A roller brush is built on a square aluminium tube, 30 mm outside with 2 mm walls. At one end the tube needs a shaft that carries it and takes the drive.

Distances outward from the tube's end:
- A bearing, 15 mm bore and 7 mm wide, from 7.5 to 14.5 mm. It fixes the brush lengthwise.
- A sprocket, 15 mm bore with a 5 mm keyway, from 23 to 48 mm. The chain runs at 45.3 mm on a pitch radius of 19.9 mm.
- An M5 cross screw passes through both tube walls, 5 mm inside the end.

Torque is 4.9 N·m, with peaks of 12 N·m. The raw tube may be 0.3 mm off its sizes. Always wet. 200 a year.

At peak torque the chain pulls 12 / 0.0199 = 603 N, 34.3 mm beyond the bearing's centre. That is 20.7 N·m on the 15 mm journal, or 62 MPa in bending, which 303 stainless carries easily. It also resists the water and turns well.

The torque enters the tube through a square plug, 25.0 mm across and 50 mm long. It is 1 mm under the tube's nominal bore, so that it enters every tube within tolerance: an outside 0.3 mm under size and walls 0.3 mm over leave a bore of 29.7 - 2 × 2.3 = 25.1 mm, 0.3 mm too small for a plug of 25.4 mm. Epoxy fills the gap, 0.5 mm a side in a nominal tube and 0.95 mm in the widest, and the stub is held true while it sets. The tapped cross hole takes the M5 screw as a second hold. The plug is drilled out to 20 mm for 32 mm of its length, and the drill stops short of the cross hole.

A 2 mm collar stops on the tube's end and an 18 mm shoulder sets the bearing. The journal is 15.01 mm, a light press in the bearing, so the brush cannot wander. A closed 20 mm keyseat drives the sprocket.

The part in CadQuery (millimetres):

```python
"""Drive stub. z runs outward from the plug's inner end, so the tube's end lies at z = 50.

The constants that end in _X, _XS or _HALF count from the brush's middle.
"""

from math import radians, tan
import cadquery as cq

KEY = 5  # DIN 6885, 5 x 5
KEY_DEPTH = 3
MAIN_BEARING = (15, 28, 7)
TIGHT_JOURNAL = 0.01
LEAD_IN = 0.5
PLATE = 6
HOUSING_LIP = 1.5
SHOULDER_D = 18
SEGMENTS = 12
SEGMENT = 95
CORE_TUBE, CORE_WALL = 30, 2
BORE_PLAY = 1  # the raw tube's outside and walls may each be 0.3 off, which takes up to 0.9 from its bore
COLLAR = 10
BRUSH_HALF = SEGMENTS * SEGMENT / 2
BRUSH_PADS = 2
BRUSH_PAD_FITTED = 4
COLLAR_X = BRUSH_HALF + BRUSH_PADS * BRUSH_PAD_FITTED
CORE_HALF = COLLAR_X + COLLAR
STUB_PLUG, STUB_CORNERS, STUB_DEPTH, STUB_COLLAR = CORE_TUBE - 2 * CORE_WALL - BORE_PLAY, 29.5, 50, 2  # a square plug, bonded in with epoxy
STUB_HOLLOW, STUB_HOLLOW_DEPTH = 20, 32
BRUSH_FLOAT = 1.5  # the idle end's bearing slides so far each way in its housing
BEAM_HALF = 604
SPROCKET_LENGTH = 25
SPROCKET_X = BEAM_HALF + PLATE + 1


def drill_point(d):
    return d / 2 / tan(radians(59))


def drilled_hole(d, depth):
    """A blind hole that goes up from z = 0."""
    return (
        cq.Workplane("XZ")
        .polyline([(0, 0), (d / 2, 0), (d / 2, depth), (0, depth + drill_point(d))])
        .close()
        .revolve(360, (0, 0, 0), (0, 1, 0))
    )


JOURNAL = MAIN_BEARING[0]


def keyseat(d, z, length):
    """A closed keyseat on the +x side of a shaft."""
    plane = cq.Plane(origin=(d / 2 - KEY_DEPTH, 0, z), xDir=(0, 0, 1), normal=(1, 0, 0))
    return cq.Workplane(plane).slot2D(length, KEY).extrude(KEY)


CROSS_SCREW_X = COLLAR_X + COLLAR / 2
STUB_X = CORE_HALF - STUB_DEPTH
BRUSH_BEARING_XS = (BEAM_HALF - HOUSING_LIP - BRUSH_FLOAT, BEAM_HALF - HOUSING_LIP)  # their outer faces, at the idle end and the drive end
STUB_STEPS = [[(STUB_CORNERS, STUB_DEPTH + STUB_COLLAR), (SHOULDER_D, x - MAIN_BEARING[2] - STUB_X)] for x in BRUSH_BEARING_XS]
DRIVE_STUB = [*STUB_STEPS[1], (JOURNAL + TIGHT_JOURNAL, SPROCKET_X + SPROCKET_LENGTH + 1 - STUB_X)]
SPROCKET_KEY = 20
STUB_SEAT = (JOURNAL, SPROCKET_X + SPROCKET_LENGTH / 2 - STUB_X, SPROCKET_KEY)


def stepped(steps):
    """A round shaft from a row of steps (diameter, end), with a lead-in at both ends."""
    shaft, z = cq.Workplane("XY"), 0
    for d, end in steps:
        shaft = shaft.workplane(origin=(0, 0, 0)) if False else shaft
        step = cq.Workplane("XY", origin=(0, 0, z)).circle(d / 2).extrude(end - z)
        shaft = step if z == 0 else shaft.union(step)
        z = end
    return shaft.faces("<Z or >Z").chamfer(LEAD_IN)


def stub(steps):
    """A journal on a hollow square plug, whose collar stops on the core tube's end."""
    around_plug = cq.Workplane("XY").circle(STUB_CORNERS).rect(STUB_PLUG, STUB_PLUG).extrude(STUB_DEPTH)
    cross_hole = (
        cq.Workplane("YZ", origin=(0, 0, CROSS_SCREW_X - STUB_X))
        .circle(5 / 2)
        .extrude(STUB_CORNERS, both=True)
    )
    return (
        stepped(steps)
        .cut(around_plug)
        .cut(drilled_hole(STUB_HOLLOW, STUB_HOLLOW_DEPTH))
        .cut(cross_hole)
    )


result = stub(DRIVE_STUB).cut(keyseat(*STUB_SEAT))
```
